- Filters the water that leaves through the rear wall of a debris basket; must hold back 200 micron particles.
- The basket frame will be injection moulded in PP, 2.8 thick. This part lies flush with the wall's inside.
- Measured in the sloping wall: ten windows in two rows of five. Together they form a field 156 wide at the bottom, 165 at the top and 80.6 high. The bars between them are 6 wide.
- The wall's inside is 190 wide at the bottom, 202 at the top and 109 high. Its upright corners have a radius of 5.2.
- Up to 1 kg of wet leaves and sand lies against it; rinsed with a hose.
- Yearly need: 30,000.

A woven polyester of 180 microns meets the filter target and is strong enough to be rinsed and reused. It is 0.3 mm thick and is cut as a flat blank on a steel-rule die.

The frame is moulded anyway, so the cloth goes into its mould and the PP grips it all round and along the bars. That saves a gluing step and leaves no edge for sand to creep under. The largest piece of unsupported cloth is then only one window, 30 by 37 mm.

The blank is a trapezium, 179 mm wide below, 190 mm above and 95 mm high, which follows the taper of the wall. It overlaps the windows by 7 mm above and below and by 12 mm at the sides. Its side edges stop 6 mm short of the basket's corners, clear of their radius, so the cloth stays flat.

The model, in build123d:

```python
"""Rear mesh."""

import math
from build123d import *

DRAFT = 0.7
SIDES = (1, -1)  # left, right
BASKET_TOP, BASKET_FOOT = (104, -100, 58, 131), (98, -97, 34, 24.4)  # half width, front, rear, height
BASKET_WALL = 2.8
MESH_T = 0.3


def outline(points, radius=0):
    face = Face(Wire.make_polygon(points))
    face = face if face.normal_at().Z > 0 else -face
    return face.fillet_2d(radius, face.vertices()) if radius else face


def grown(face, by):
    return Face(face.outer_wire().offset_2d(by, Kind.INTERSECTION)) if by else face


def block(face, z0, z1, draft=DRAFT):
    """An outline at z0, drawn to z1, where it is smaller by the draft."""
    if not draft:
        return Solid.extrude(Pos(0, 0, z0) * face, (0, 0, z1 - z0))
    far = grown(face, -abs(z1 - z0) * math.tan(math.radians(draft)))
    return Solid.make_loft([Pos(0, 0, z0) * face.outer_wire(), Pos(0, 0, z1) * far.outer_wire()], ruled=True)


def basket_at(z, inset=0):
    """Half width, front and rear of the basket at a height."""
    share = (z - BASKET_FOOT[3]) / (BASKET_TOP[3] - BASKET_FOOT[3])
    half, front, rear = (a + (b - a) * share for a, b in zip(BASKET_FOOT[:3], BASKET_TOP))
    return half - inset, front + inset, rear - inset


def basket_pane(wall, z0, z1, margin, inset=0):
    """The corners of a pane on the "side", "front" or "rear" wall: lower two, then upper two."""
    corners = []
    for z, order in ((z0, 1), (z1, -1)):
        half, front, rear = basket_at(z, inset)
        ends = [(half, front + margin), (half, rear - margin)] if wall == "side" else [(s * (half - margin), front if wall == "front" else rear) for s in SIDES]
        corners += [Vector(*end, z) for end in ends[::order]]
    return corners


def mesh_plane(wall):
    """Where a mesh lies, flush with the inside of its wall, and its corners there."""
    corners = basket_pane(wall, BASKET_FOOT[3] + 7, BASKET_TOP[3] - 7, 6, BASKET_WALL)
    way = (corners[1] - corners[0]).cross(corners[3] - corners[0])
    plane = Plane(corners[0], x_dir=corners[1] - corners[0], z_dir=way if way.dot(Vector(0, -20, corners[0].Z) - corners[0]) < 0 else -way)
    return plane, [(p.X, p.Y) for p in map(plane.to_local_coords, corners)]


wall = "rear"

with BuildPart() as cloth:
    add(block(outline(mesh_plane(wall)[1]), 0, MESH_T, 0))

result = cloth.part
```
